- Front plate of a pneumatic piston in a 25 mm bore. It keeps a ring magnet and a wear band in place and carries the rubber stop.
- Datum: the piston's hub face, on which the plate lies. The hub is 13.9 across, and its chamfer leaves a face of 13.3.
- Around the hub: magnet 22 outside, 14 inside; acetal band 24.84 outside, 22.1 inside. Both are 3 wide, in a room of 3.1.
- Rod: pilot 7.96 through the plate, and a 9.95 shoulder 1.5 in front of the datum. A screw clamps the plate between shoulder and hub with about 3 kN.
- Stop: a rubber ring 17.7 x 12, 2 thick, bonded on. Its free face stands 3.5 in front of the datum and meets a fixed 17 mm hexagon with 393 N.
- Switches outside the cylinder must sense the magnet.
- 2,000 a year, in filtered air up to 60 °C.

Switches must see the magnet, so the plate is aluminium, 6061-T6, which leaves the field alone. Rim, recess and bore are turned in one chucking, then the back is faced to thickness.

- At 24.4 across it covers magnet and most of the band, yet stays 0.3 from the bore. The band does the guiding.
- It is 2.5 thick. A recess 18 across and 1 deep holds the rubber ring, which then stands 1 mm proud.
- The recess leaves 1.5 under the rod's shoulder. The shoulder bears on the ring between 8.6, outside the hole's chamfer, and 9.95, or 19.7 mm². So 3 kN gives 152 MPa, within what 6061-T6 holds.
- Most of the rubber ring lies outside the hub's face, so the stop's force bends the 1.5 mm floor. Even with all 393 N at the ring's outer edge, 2.2 mm beyond that face, the stress is 6 x 393 x 2.2 / (π x 13.3 x 1.5²) = 55 MPa and the floor gives less than 0.01 mm, so 1.5 mm is strong and stiff enough.

The part in CadQuery (millimetres):

```python
"""Piston plate. Traps magnet and wear band, and carries the closing buffer.

Z = 0 is the front face, with the recess; the back, at Z = 2.5, lies on the piston's hub.
"""

import cadquery as cq

EDGE = 0.3  # edge break and lead-in
RECESS_D, RECESS_DEPTH = 18, 1  # a buffer is bonded to its floor
PISTON_D = 24.4
PLATE_T = 2.5
PILOT_D = 8

plate = (
    cq.Workplane("XY")
    .circle(PISTON_D / 2)
    .extrude(PLATE_T)
    .edges("%CIRCLE")
    .chamfer(EDGE)
    .faces("<Z")
    .workplane()
    .cboreHole(PILOT_D, RECESS_D, RECESS_DEPTH)
)

# Mouth of the recess, then the pilot's edge on the recess floor
plate = plate.faces("<Z").edges(cq.selectors.RadiusNthSelector(0)).chamfer(EDGE)
plate = plate.edges(cq.selectors.RadiusNthSelector(0)).edges("<Z").chamfer(EDGE)

result = plate
```
